The upper arm of a rover's manipulator is a pair of tubes. A part on the outside of each tube ties it to the shoulder joint. One is driven by the reducer, the other turns on a trunnion, and one design should serve both.

Distances run along the arm from the shoulder axis:
- Reducer: 16 mm pilot, eight M8 screws on a 56 mm circle, the first at 22.5 degrees. Trunnion: the same pilot, and screws in every second of those places.
- Tube: 40 mm wide, starting at 135 mm, held by M8 bolts at 160 and 220 mm.
- A motor 56 mm in diameter crosses the arm at 100 mm and passes through one of the two.
- The reducer's fixed housing begins 2 mm beyond the output face, so nothing may stand proud there.
- Torque: 300 N m at peak, all through the driven side.
- Outdoors. Two a year; light, as it is carried on the arm.

All the load lies in the plate's own plane, so flat 6 mm 6061-T6 does the job. It is laser cut, and the pilot and bolt holes are then finished to size.

The outline follows the holes: 40 mm radius round the shoulder, 38.5 round the motor, and 18 at the far end, just inside the tube's width. The motor's hole is 57 mm and leaves only 10 mm on either side. There the section modulus is 3,520 mm³, so 300 N m gives 85 MPa. The first tube bolt asks slightly more: the plate has tapered to 57 mm there, which with the bolt's hole leaves 3,280 mm³ and gives 92 MPa, about a third of yield.

The two tube bolts are 60 mm apart and resist the same torque with 5 kN each. On 6 mm of plate that is about 104 MPa of bearing pressure.

Two 22 mm holes, at 53 and 190 mm, lighten it along the centre line, where bending is least. The pattern is symmetrical, so the plate fits either side.

CAD program (OpenSCAD, mm):

```openscad
// Shoulder plate.

$fn = 96;

CLEAR_M8 = 9;  // ISO 273
ELBOW_MOTOR_BARREL = 56;
OUTPUT_SCREWS = 8;
OUTPUT_SCREWS_D = 56;
OUTPUT_PILOT = 16;
TUBE = 40;
ARM_PLATE_T = 6;
ARM_BOLTS = [160, 220];
ELBOW_MOTOR_S = 100;
eps = 0.01;

// Evenly spaced places on a circle.
module ring(d, count, start = 0) {
    for (k = [0 : count - 1])
        rotate([0, 0, start + 360 * k / count])
            translate([d / 2, 0, 0])
                children();
}

module drill(d) {
    translate([0, 0, -eps])
        cylinder(d = d, h = ARM_PLATE_T + 2 * eps);
}

module outline() {
    hull() {
        circle(r = 40);
        translate([0, ELBOW_MOTOR_S]) circle(r = 38.5);
        translate([0, ARM_BOLTS[1]]) circle(r = TUBE / 2 - 2);
    }
}

difference() {
    linear_extrude(height = ARM_PLATE_T) outline();
    drill(OUTPUT_PILOT);
    ring(OUTPUT_SCREWS_D, OUTPUT_SCREWS, 22.5) drill(CLEAR_M8);
    for (y = ARM_BOLTS) translate([0, y, 0]) drill(8.2);
    translate([0, ELBOW_MOTOR_S, 0]) drill(ELBOW_MOTOR_BARREL + 1);
    for (y = [53, 190]) translate([0, y, 0]) drill(22);
}
```
